A ball-shaped camera robot for the home has a dark band round its middle, between a white bowl and a white cap. It must hide the inside, yet pass infrared from night lamps and dimly show status lamps. Origin: floor under the ball's centre, face to -y, mm.

Requirements:
- Outside flush with both neighbours: sphere of radius 47.5, centre 41.2 up.
- Bowl seam at latitude -14.3° (face), 5° (sides), 21° (back); bowl inside radius 45.7, about an axis leaning 15° forward.
- Cap seam at 39.5°, 34.2° and 33.7°; cap inside radius 45.7 round the face. Its two front tabs need gaps 2 x 6 at (±30.2, -11.4, 69.5).
- Lens bezel, on the ray at latitude 12°: cone of radius 5.2 at 45 from the centre, 6.65 at 47.5.
- Ranging window, at 28°: radius 2.2 at 44.5, 5.4 at 47.7.
- Two posts, 4.6 across with 2 mm screw pilots, end at (±32, 1.5, 66.1).
- Claws, and falls of 0.5 m with 325 g.
- 100,000 a year.

Infrared has to pass while the eye sees black, and the band takes knocks. Smoked polycarbonate does both, though claws can scratch its surface. It is moulded, drawn along the bowl's leaning axis.

The wall is 1.8 mm over most of the face and thickens toward the lower edge, where the core's side is a drafted cone. From there a 1 mm lip of radius 45.45 drops into the bowl with 0.25 mm of play. At the top a lip of radius 45.55 reaches 3° under the cap, notched 2.2 x 6.2 mm for its tabs.

Both window seats open outward, so a knock presses the windows home. One slide can form the two: it draws square to the mould's axis, 27° off the lens ray and 43° off the ranging ray, and the cones open by 30° and 45° to each side.

Two inner lugs, 1.6 mm thick, take the screws, which the cap then hides. At full height the upper lip would stand up to 0.45 mm above each lug's front corner and lean 0.35 mm in over it, which would catch the mould's upper half. So from 0.6 mm ahead of the lug the lip is cut down to the level of the lug's top, 67.7 up. At that point it still reaches about 0.4 mm under the cap.

The model, in CadQuery:

```python
"""Visor."""

import math
import cadquery as cq

SIDES = (1, -1)
DRAFT = 0.6
CLEAR_D = 2.3
BALL_R = 47.5
BALL_Z = 41.2
WALL = 1.8
INNER_R = BALL_R - WALL
CENTRE = cq.Vector(0, 0, BALL_Z)
SEAM_STEP, SEAM_GAP = 15, 0.04  # degrees
LOWER_SEAM = (-14.3, -12.4, -8, -2.9, 1, 3.4, 5, 7.3, 11.7, 16, 19, 20.5, 21)  # latitudes, from the face round to the back
UPPER_SEAM = (39.5, 40.1, 41.1, 41.5, 40.3, 37.6, 34.2, 30.4, 28.7, 29.8, 31.8, 33.2, 33.7)
BOWL_TILT = 15  # bowl and visor leave their moulds leaning forward
BOWL_WAY = cq.Vector(0, -math.sin(math.radians(BOWL_TILT)), math.cos(math.radians(BOWL_TILT)))
BOWL_DRAFT = BOWL_TILT + 2  # upright holes and pads in them
LOWER_LIP_R, LOWER_LIP_T, LOWER_LIP_DEG = 45.45, 1, 2.2
UPPER_LIP_R, UPPER_LIP_DEG = (43.9, 45.55), 3
LENS_LAT, RANGE_LAT = 12, 28
LENS_SEAT, RANGE_SEAT = ((5.2, 45), (6.65, 47.5)), ((2.2, 44.5), (5.4, 47.7))  # cones: radius, distance from the ball's centre
TAB_NOTCH_AT, TAB_NOTCH = (-11.4, 69.5), (2.2, 6.2)
LUGS, LUG_Z, LUG_T, LUG_W = [(s * 32, 1.5) for s in SIDES], 66.1, 1.6, 5.6
TAB_X = 30.2


def tan(degrees):
    return math.tan(math.radians(degrees))


def frame_at(point, way):
    return cq.Plane(origin=point, xDir=(1, 0, 0), normal=way)


def on_ball(lon, lat, r=BALL_R):
    lon, lat = math.radians(lon), math.radians(lat)
    return CENTRE + cq.Vector(
        r * math.cos(lat) * math.sin(lon), -r * math.cos(lat) * math.cos(lon), r * math.sin(lat)
    )


def all_round(point):
    """A closed, symmetric curve through point(k) at every SEAM_STEP from the face to the back."""
    half = [point(k) for k in range(180 // SEAM_STEP + 1)]
    points = [cq.Vector(-p.x, p.y, p.z) for p in half[:0:-1]] + half[:-1]
    edge = cq.Edge.makeSpline(points, periodic=True, parameters=list(range(len(points) + 1)))
    return cq.Wire.assembleEdges([edge])


def ball(r):
    return cq.Workplane(cq.Plane(origin=CENTRE, xDir=(0, 1, 0), normal=(0, 0, 1))).sphere(r)


def under(seam, lift=0):
    """All that lies below a seam, raised by lift degrees."""

    def ring(r, z):
        return all_round(lambda k: on_ball(k * SEAM_STEP, 0, r) + cq.Vector(0, 0, z))

    def cone(r):
        return all_round(lambda k: on_ball(k * SEAM_STEP, seam[k] + lift, r))

    top = 24 if seam is UPPER_SEAM else 0
    return cq.Solid.makeLoft([ring(5, top), cone(30), cone(140), ring(160, -120)], True)


def seat(cone, lat):
    """The conical seat of a window, on the ray through the visor at that latitude."""
    (r0, w0), (r1, w1) = cone
    way = on_ball(0, lat, 1) - CENTRE
    return cq.Solid.makeCone(r0, r1, w1 - w0).moved(frame_at(CENTRE + way * w0, way).location)


def lug_blocks(height, grow=0, z=LUG_Z):
    """The lugs' outlines, extruded along BOWL_WAY."""
    width = LUG_W + 2 * grow
    outlines = (
        cq.Workplane("XY", origin=(0, 0, z))
        .pushPoints([(x + math.copysign(4, x), y) for x, y in LUGS])
        .slot2D(8 + width, width)
        .vals()
    )
    blocks = [cq.Solid.extrudeLinear(wire, [], BOWL_WAY * height) for wire in outlines]
    return cq.Workplane(obj=cq.Compound.makeCompound(blocks))


def visor_room():
    low = frame_at(CENTRE - BOWL_WAY * 2, BOWL_WAY)
    r = LOWER_LIP_R - LOWER_LIP_T
    return ball(INNER_R).intersect(cq.Solid.makeCone(r, r - 60 * tan(2 * DRAFT), 60).moved(low.location))


lower_lip = (
    cq.Workplane(frame_at(CENTRE, BOWL_WAY))
    .workplane(offset=-4)
    .circle(LOWER_LIP_R)
    .extrude(13)
    .intersect(under(LOWER_SEAM, 1))
    .cut(under(LOWER_SEAM, -LOWER_LIP_DEG))
)

upper_lip = (
    ball(UPPER_LIP_R[1])
    .intersect(under(UPPER_SEAM, UPPER_LIP_DEG))
    .cut(lug_blocks(4, 1, LUG_Z + LUG_T))  # no higher than the lugs' tops, or it would lean in over them and catch the mould
)

lug_hole = cq.Solid.makeCone(CLEAR_D / 2 + LUG_T * tan(BOWL_DRAFT), CLEAR_D / 2, LUG_T)
lugs = lug_blocks(LUG_T / BOWL_WAY.z).intersect(ball(UPPER_LIP_R[1] - 0.2))
for x, y in LUGS:
    lugs = lugs.cut(lug_hole.moved(cq.Location(cq.Vector(x, y, LUG_Z))))

# the cap's front tabs pass the upper lip here
tab_notches = (
    cq.Workplane(frame_at((0, *TAB_NOTCH_AT), BOWL_WAY))
    .pushPoints([(s * TAB_X, 0) for s in SIDES])
    .rect(*TAB_NOTCH)
    .extrude(4, both=True)
)

visor = (
    ball(BALL_R)
    .intersect(under(UPPER_SEAM, -SEAM_GAP))
    .union(upper_lip)
    .cut(under(LOWER_SEAM, SEAM_GAP))
    .union(lower_lip)
    .cut(visor_room().intersect(under(UPPER_SEAM, -UPPER_LIP_DEG)))
    .cut(ball(UPPER_LIP_R[0]))
    .union(lugs)
    .cut(tab_notches)
    .cut(seat(LENS_SEAT, LENS_LAT))
    .cut(seat(RANGE_SEAT, RANGE_LAT))
)

result = visor
```
